- Each of two bearers holds a robot's body shell above its chassis. The bearer is a hat of 2 mm aluminium, 66 mm wide, and its tall thin legs would sway. This part must stop that.
- Datum: the chassis's top face, on the robot's centre line.
- Inside the hat: legs at ±242 mm, crown underside at 124 mm, corner bends of 2 mm radius.
- Threaded inserts of 8.7 mm diameter hang under the crown on the bearer's own middle line, at 0 and ±200 mm.
- A service cover 448 mm wide must slide out through the bearer, with its top up to 9 mm above the datum.
- Load: a 200 N sideways push on the shell, all on one bearer in the worst case.
- Outdoors, under the shell. Yearly need: 120.

Without help, each bearer leg is 124 mm tall with a section of 66 × 2 mm. Even with both ends held stiffly, 100 N moves it 100 × 124³ / (12 × 70,000 × 44) = 5 mm. A plate standing in the plane of the push cures that with little metal.

I cut an arch from 2 mm 5052, the bearer's own sheet, so that it welds in well. It stands 28 mm off the bearer's middle line, clear of the inserts.

The opening is 456 mm wide up to 20 mm above the chassis, which passes the 448 mm cover with 4 mm each side. Above that, the legs widen into a beam 40 mm deep under the crown. The narrowest part of a leg is 14 × 2 mm: 100 N × 20 mm / 65 mm³ = 31 MPa. The upper corners are cut by 3 mm to clear the bearer's bends.

CAD program (CadQuery, mm):

```python
"""Bearer web. Welded into a bearer, it holds the shell against swaying sideways.
z = 0 is the ground, and the chassis's top face lies at z = 452 (LID_TOP); x = 0 is the bearer's middle line."""

import cadquery as cq

FOAM_GAP = 2
TUB_TOP = 448
LID_T = 2
LID_TOP = TUB_TOP + FOAM_GAP + LID_T
BEARER_T = 2
BEARER_Y = 244
ARCH_WEB_X, ARCH_WEB_OPENING = 28, [(228, 0), (228, 20), (190, 84)]  # web in each bearer; half widths and heights of its opening
SHELL_T, DECK_Z = 2, 580

side, top, foot = BEARER_Y - BEARER_T, DECK_Z - SHELL_T - BEARER_T, LID_TOP + 2 * BEARER_T
half = [(y, LID_TOP + z if z else foot) for y, z in ARCH_WEB_OPENING[::-1]] + [(side, foot), (side, top - 3), (side - 3, top)]

result = (
    cq.Workplane("YZ")
    .workplane(offset=ARCH_WEB_X)
    .polyline(half + [(-y, z) for y, z in half[::-1]])
    .close()
    .extrude(BEARER_T)
)
```
